The firebox of a charcoal grill needs a floor that carries the ash pan and closes the box from below. We build 30,000 grills a year, one floor each.

Datum: the centre of the firebox, with heights below its rim.

- The floor's top face must be 134 down, so that the pan passes the front opening.
- The front and rear walls have inner faces at ±269 and inward sills, 14 wide, whose tops are 139 down.
- On the rear wall, three stiffeners 2 thick reach down between wall and floor, at 0 and ±208. With the lid open each pushes the floor's edge forward with about 30 N, and more when the lid is thrown back.
- The end walls' inner faces are at ±362.9, with M6 screws 122 down, 150 either side of centre.
- Two pan runners, 528 long front to back with feet 36.8 wide, are welded on top, their outer edges at ±314.8.

Pan and ash weigh about 30 N. Heat radiates from above.

Thirty newtons of pan and ash on two long runners ask little of the floor, so it is 0.6 mm steel, DC01: 2.0 kg, where 1.0 mm would weigh 3.3. It is die-blanked, folded, and coated with heat-resistant paint once the runners are spot welded on.

The long edges fold down 5 and stand on the sills, which puts the top face at 134. The runners end 3 short of these edges, so the pan's weight goes almost straight into the sills.

The floor is 534 deep and leaves 2 at front and rear. The hinge stiffeners fill that gap at the rear and press on a folded edge instead of a raw one.

The ends fold the other way, 24 up, and lie flat on the end walls. Their 7 mm holes sit 12 above the floor, which leaves room for nuts inside. Corners are relieved by 2.5 so that the opposite folds do not tear.

CAD program (OpenSCAD, mm):

```openscad
// Floor, drawn upside down: its top face, 134 below the rim, is at z = 0, and +z points down.

$fn = 96;

LIGHT = 0.6;
THIN = 0.8;
SHEET = 1.0;
THICK = 2.0;
BEND_R = 1;
RELIEF = 2.5;
SCREW_HOLE = 7;
RIVET_HEAD = 0.5;
WIDTH = 820;
DEPTH = 540;
LEG = 45;
LEG_X = WIDTH / 2 - THIN - RIVET_HEAD - LEG / 2;
END_X = LEG_X - LEG / 2;
FLOOR_H = 5;
FLOOR_SCREW_H = 12;
FLOOR_YS = [-150, 150];

length = 2 * (END_X - THIN - LIGHT);
depth = DEPTH - 2 * (SHEET + THICK);

// Rectangle that stands on y = 0, with its two lower corners rounded
module round_bottomed(width, height, r) {
    hull() {
        for (side = [-1, 1])
            translate([side * (width / 2 - r), r])
                circle(r);
        translate([-width / 2, r])
            square([width, height - r]);
    }
}

// Channel of one sheet along X, open at the top; width and height are the outside ones.
module folded_channel(t, length, width, height) {
    rotate([90, 0, 90])
        linear_extrude(height = length, center = true)
            difference() {
                round_bottomed(width, height, BEND_R + t);
                translate([0, t])
                    round_bottomed(width - 2 * t, height, BEND_R);
            }
}

// Its long flanges stand on the walls' sills, its end flanges rise to their screws
module long_flanges() {
    folded_channel(LIGHT, length - 2 * RELIEF, depth, FLOOR_H);
}

module end_flanges() {
    translate([0, 0, LIGHT])
        rotate([180, 0, 90])
            folded_channel(LIGHT, depth - 2 * RELIEF, length + 2 * LIGHT, 2 * FLOOR_SCREW_H + LIGHT);
}

module screw_holes() {
    for (y = FLOOR_YS)
        translate([0, y, -FLOOR_SCREW_H])
            rotate([0, 90, 0])
                cylinder(h = 2 * length, d = SCREW_HOLE, center = true);
}

module floor_sheet() {
    difference() {
        union() {
            long_flanges();
            end_flanges();
        }
        screw_holes();
    }
}

floor_sheet();
```
